The top lid of a service robot swings up on friction hinges and must stop at 110 degrees, before the hinges reach their own end. A link at its left edge does this. Seen from the side, with the hinge axis as datum, the shut lid has a 5 mm pin 90 mm forward and 18.6 below; the frame has a fixed 5.5 mm pin 118 mm forward and 27.6 below. Lid and frame leave a gap of 3 mm for the link, and it must not hinder the swing or the shutting. Someone may knock the open lid's edge, 324 mm from the hinge, with 30 N. The yearly need is 3,000.

With the lid shut the pins are 29.4 mm apart; at 110 degrees they are 176.9. A plain slotted bar covers that: it turns on the lid's pin in a 5.2 mm hole, and its 5.8 mm slot runs along the frame's pin until the far end stops it. The slot begins 4 mm short of the shut position, so it never holds the lid open.

A knock gives 30 × 0.324 = 9.7 N m about the hinge. The open link passes 58.6 mm from the hinge axis, so it pulls with 166 N. The bar is 13 mm wide, which leaves 3.6 mm on each side of the slot. In 2.28 mm sheet that is 16.4 mm², or 10 MPa.

The 3 mm gap calls for thin steel, so I laser it flat from S355 and zinc plate it. It leaves 0.7 mm of side play.

The model, in build123d:

```python
"""Lid stay. Its slot runs on a screw in the left frame, and ends the lid's swing before the hinges do.

The bar lies flat, with the hole for the lid's pin at the origin and the slot along +x.
The (y, z) places below are the robot's: forward is -y, and the hinge axis lies at (104, 563.6).
"""

import functools
import math
from build123d import *

SHEET = 2.28
TOP_ARC = [(-226, 517), (0, 554), (215, 577)]  # (y, z) of the top face
LID_HINGE_Y = 104
LID_SWING = 110
STAY_PIVOT, STAY_PIN = (14, 545), (-14, 536)  # (y, z) on the lid and on the left frame
STAY_W = 13
STAY_SLOT = 5.8
STAY_BORE = 5.2


@functools.cache
def top_circle():
    arc = Edge.make_three_point_arc(*TOP_ARC)
    return arc.arc_center.X, arc.arc_center.Y, arc.radius


def top_z(y, down=0):
    yc, zc, radius = top_circle()
    return zc + math.sqrt((radius - down) ** 2 - (y - yc) ** 2)


def lid_axis_z():
    return top_z(LID_HINGE_Y) - 3


axis = Vector(LID_HINGE_Y, lid_axis_z())
raised_pivot = axis + (Vector(STAY_PIVOT) - axis).rotate(Axis.Z, -LID_SWING)
near, far = math.dist(STAY_PIVOT, STAY_PIN) - 4, (raised_pivot - Vector(STAY_PIN)).length - (STAY_SLOT - 5.5) / 2
with BuildPart() as p:
    with BuildSketch():
        with Locations((far / 2 + 1, 0)):
            SlotCenterToCenter(far + 2, STAY_W)
        with Locations(((near + far) / 2, 0)):
            SlotCenterToCenter(far - near, STAY_SLOT, mode=Mode.SUBTRACT)
        Circle(STAY_BORE / 2, mode=Mode.SUBTRACT)
    extrude(amount=SHEET)

result = p.part
```
